Behind the base motor of a welding robot, the turning turret has a cable box that is open at the top. Cover it against spatter and dropped tools.

Seen from above, with the turret's axis as centre: the box's outer wall runs from 206 to 220 mm radius. Its inner wall runs from 116 to 126 mm, over 70° centred on the rear. Towards the front the box ends about 100 mm behind the axis. All the wall tops are milled to one level. The motor stands inside the inner wall and must stay free to lift out. The cover is taken off when cables are changed. It need not be watertight, since the box drains. We build 400 robots a year.

The wall tops are level, so a flat plate closes the box. I cut it by laser from 3 mm mild steel and powder-coat it; steel stands up to hot spatter and a dropped spanner.

The shape is a piece of a ring. Its outer edge follows the wall at 220 mm radius. Its inner edge, at 114 mm, reaches right across the inner wall and stops there, so the motor's way up stays open. Two straight edges join the arcs at the front.

Five 4.5 mm holes for M4 screws lie at 213 mm radius, in the middle of the 14 mm outer wall and 28° apart. The inner edge only rests on its wall. That keeps every screw at the outside, where a fitter reaches it without leaning over the motor.

CAD program (CadQuery, mm):

```python
"""Turret lid."""

import math
import cadquery as cq

CLEAR = {3: 3.4, 4: 4.5, 5: 5.5, 6: 6.6, 8: 9, 10: 11, 12: 13.5}  # ISO 273 medium


def polar(r, angle):
    return r * math.cos(math.radians(angle)), r * math.sin(math.radians(angle))


RIM_R = 222
LID_SCREWS = [polar(RIM_R - 9, a) for a in (124, 152, 180, 208, 236)]
LID_T = 3


def turret_lid_blank():
    inner, outer, half = 114, RIM_R - 2, 61
    return (
        cq.Workplane("XY")
        .moveTo(*polar(outer, 180 - half))
        .threePointArc((-outer, 0), polar(outer, 180 + half))
        .lineTo(*polar(inner, 215))
        .threePointArc((-inner, 0), polar(inner, 145))
        .close()
        .pushPoints(LID_SCREWS)
        .circle(CLEAR[4] / 2)
    )


lid = turret_lid_blank().extrude(LID_T)

result = lid
```
